- Ties the roots of a pallet truck's two forks together, low down, so that their tips don't spread.
- Datum: the front face of the heel plate, and the floor with the forks down.
- The heel plate is 8 thick and runs across behind it.
- Two upright cheeks, 370 mm apart inside, stand on that face. Their feet reach 52 forward, from 25 to 70 high.
- A sensor sits in the middle, with its nut reaching down to 98 high.
- A turning drive sweeps past 114 mm forward of the face.
- Load: a side push of 0.55 kN outward at each roller, 975 mm behind the heel.
- One a truck, 200 a year.

The side push bends the fork roots in plan: 0.55 kN × 0.975 m = 0.54 kN m. The 8 mm heel plate is weak that way, so the beam has to be deep from front to back, not tall.

I lay a flat bar there, 52 deep and 15 high. Its section modulus is 15 × 52²/6 = 6760 mm³, so it bears 79 MPa even if the heel plate gives no help. Standing on edge, the same bar would have only 1950 mm³ and would see 275.

The depth equals that of the cheeks' feet, so the weld runs along their full width. The length is the 370 between them. It is a plain rectangle laser-cut from S355, welded to both cheeks and the heel plate. It is too long for the tumbler, so its edges get a 0.3 mm break by hand.

CAD program (FreeCAD, mm):

```python
"""Heel beam. X runs across the truck and Z up, from the middle of its underside; that point lies 26 forward of the heel plate's front face and 35 above the floor."""

import FreeCAD as App
import Part
from FreeCAD import Vector

EDGE = 0.3  # edge break of pieces that a hand can reach and that are too large to tumble; on sheet it is made with a hand beveller
INNER_CHEEK_X = 185
BEAM_W, BEAM_T = 52, 15


def beam_blank():
    """Ties the two forks' roots together."""
    return Part.makeBox(2 * INNER_CHEEK_X, BEAM_W, BEAM_T, Vector(-INNER_CHEEK_X, -BEAM_W / 2, 0))


blank = beam_blank()
rims = [e for e in blank.Edges if e.BoundBox.ZLength < BEAM_T / 2]

result = blank.makeChamfer(EDGE, rims)
Part.show(result)
```
